The lid of a drone's spray tank is opened at every refill, with wet gloves. All heights are from the filler neck's rim. The neck is 160 mm across, its rim is rounded by 5 mm on the outside, and the tank's top lies 22 mm below the rim.

Four equally spaced ribs on the neck reach a diameter of 168 mm and follow a lead of 24 mm. Each takes up about 43° of the neck. Their undersides are 11.5 mm down at the neck and rise outward by 15°. An eighth of a turn should release the lid. A foam gasket, 148 mm inside, 160 mm outside and 4 mm thick, goes between lid and rim and wants a quarter of its thickness squeezed out. That takes 80 N, and 3 N m to undo. A strainer's flange, 140 mm across and 1.5 mm thick, lies on the rim. A breather with an M20 thread, 9 mm long, and its nut go through the centre. Pesticide and sun act on it; 2,000 a year.

Chemicals and repeated handling suit polypropylene, moulded in one piece. Sun does not: the plain plastic can turn brittle within a year outdoors, so the lid is moulded in a UV-stabilised grade. The roof is 3 mm thick, and its underside stops 3 mm above the rim, which squeezes the gasket by the quarter asked on the rim's crest. Over the rounding the squeeze fades, and it ends at a diameter of 156 mm.

A low ring under the roof holds the gasket by its bore. It starts outside the strainer's flange and ends 0.8 mm above the rim.

The skirt is 170 mm inside, to clear the neck's ribs, and 180 mm over its lower edge. Four lugs in it slide under the ribs. Their upper faces would normally need moving cores. Instead, blades of the mould reach them through four openings in the roof, all outside the line where the gasket seals, so they cannot let liquid out.

Four upright grips, 11 mm high, give the hand a hold. At a radius of 70 mm, 3 N m takes about 21 N on each of two opposite grips. A 20.4 mm hole takes the breather. Pesticide would seep out through the gap round its thread, so a washer of FKM rubber, 20 mm inside, 28 mm outside and 1 mm thick, goes under the breather's head; with the 3 mm roof and the 5 mm nut it just uses up the 9 mm of thread.

The part in build123d (millimetres):

```python
"""Cap, of UV-stabilised polypropylene. The neck's rim lies at z = 760."""

from math import radians, tan
from build123d import *

CAP_D = 180
CAP_Z = (744, 766)
NECK_D = 160
NECK_TOP = 760
CAP_TURN = 14
CAP_BORE = 170
NECK_STARTS = 4
NECK_LEAD = 24
RIB_Z = 748.5
RIB_FLANK = 15
RIB_ANGLE = 45
LUG_HALF = 10
CUT, KEEP = Mode.SUBTRACT, Mode.INTERSECT


def slope(angle):
    return tan(radians(angle))


def outline(corners, plane=Plane.XY):
    """A sketch through corners (u, v) or (u, v, radius)."""
    points = [c[:2] for c in corners]
    clockwise = sum(a[0] * b[1] - b[0] * a[1] for a, b in zip(points, points[1:] + points[:1])) < 0
    with BuildSketch(plane) as sketch:
        Polygon(*(points[::-1] if clockwise else points), align=None)
        for u, v, radius in (c for c in corners if len(c) == 3):
            fillet(sketch.vertices().sort_by_distance((u, v, 0))[0], radius)
    return sketch.sketch


def oblong(u, v, radius=0):
    return [(a, b, radius) if radius else (a, b) for a, b in ((u[0], v[0]), (u[1], v[0]), (u[1], v[1]), (u[0], v[1]))]


def both(half):
    return (-half, half)


def turned(profile, mode=Mode.ADD):
    """Revolves (radius, z) corners about Z."""
    revolve(outline(profile, Plane.XZ), Axis.Z, mode=mode)


def faceted(points, radius=0):
    """The faceted solid that stands radius outside the points, its edges rounded to match."""
    with BuildPart() as body:
        ConvexPolyhedron(points)
        if radius:
            offset(amount=radius, kind=Kind.ARC)
    return body.part


def ring(bore, d, z):
    with BuildPart() as part:
        turned(oblong((bore / 2, d / 2), z))
    return part.part


def helical(sections):
    """A length of the filler's thread, through (angle, corners in radius and height)."""
    with BuildPart() as length:
        loft([outline([(r, z + NECK_LEAD * angle / 360) for r, z in corners], Plane.XZ.rotated((0, 0, angle))) for angle, corners in sections])
    return length.part


def flank_z(r):
    """Where the cap's lug bears under the middle of a rib."""
    return RIB_Z + (r - NECK_D / 2) * slope(RIB_FLANK)


VENT_THREAD = 20  # a rubber washer, 1 thick, seals its hole under the breather's head
GASKET_T = 4
GASKET_BORE = NECK_D - 12
CAP_ROOF = NECK_TOP + 0.75 * GASKET_T  # the foam gasket is squeezed by 25% on the crest of the neck's rounded rim: about 80 N, and 3 N m to undo


def lug_places():
    return [Rot(Z=RIB_ANGLE - CAP_TURN + 360 * k / NECK_STARTS) for k in range(NECK_STARTS)]


def lug_windows():
    """Through the cap's roof, outside the gasket: the mould forms the lugs' upper flanks through them."""
    def sector(z, grow):
        inner, outer = NECK_D / 2 + 1.3 - grow, CAP_BORE / 2 + 0.3 + grow / 2
        with BuildSketch(Plane.XY.offset(z)) as window:
            Circle(outer)
            Circle(inner, mode=CUT)
            Polygon((0, 0), *((CAP_D, CAP_D * slope(a)) for a in both(LUG_HALF + grow)), align=None, mode=KEEP)
        return window.sketch

    with BuildPart() as window:
        loft([sector(CAP_Z[0], 0), sector(CAP_Z[1] + 1, 1.3)])
    return [place * window.part for place in lug_places()]


(low, top), r, bore = CAP_Z, CAP_D / 2, CAP_BORE / 2
inner, outer = NECK_D / 2 - 1, bore + 2
ramp = helical([(angle, [(inner, low - 2), (outer, low - 2), (outer, flank_z(outer)), (inner, flank_z(inner))]) for angle in range(-14, 15, 7)])
with BuildPart() as cap:
    turned([(VENT_THREAD / 2 + 0.2, top), (r - 3, top), (r - 2.2, top - 0.8), (r - 1.8, low + 3), (r - 0.1, low + 2.5), (r, low), (bore + 0.2, low), (bore, CAP_ROOF), (VENT_THREAD / 2 + 0.25, CAP_ROOF)])
    add(ring(GASKET_BORE - 3, GASKET_BORE + 0.6, (NECK_TOP + 0.8, CAP_ROOF)))  # the gasket is stretched over it
    for place, window in zip(lug_places(), lug_windows()):
        add(window)
        add(window - place * ramp, mode=CUT)
    with PolarLocations(0, 4):  # grip lugs
        add(faceted([(x, y, top - 1) for x in (48, r - 4) for y in both(1.6)] + [(x, y, top + 11) for x in (60, r - 6) for y in both(1.1)]))

result = cap.part
```
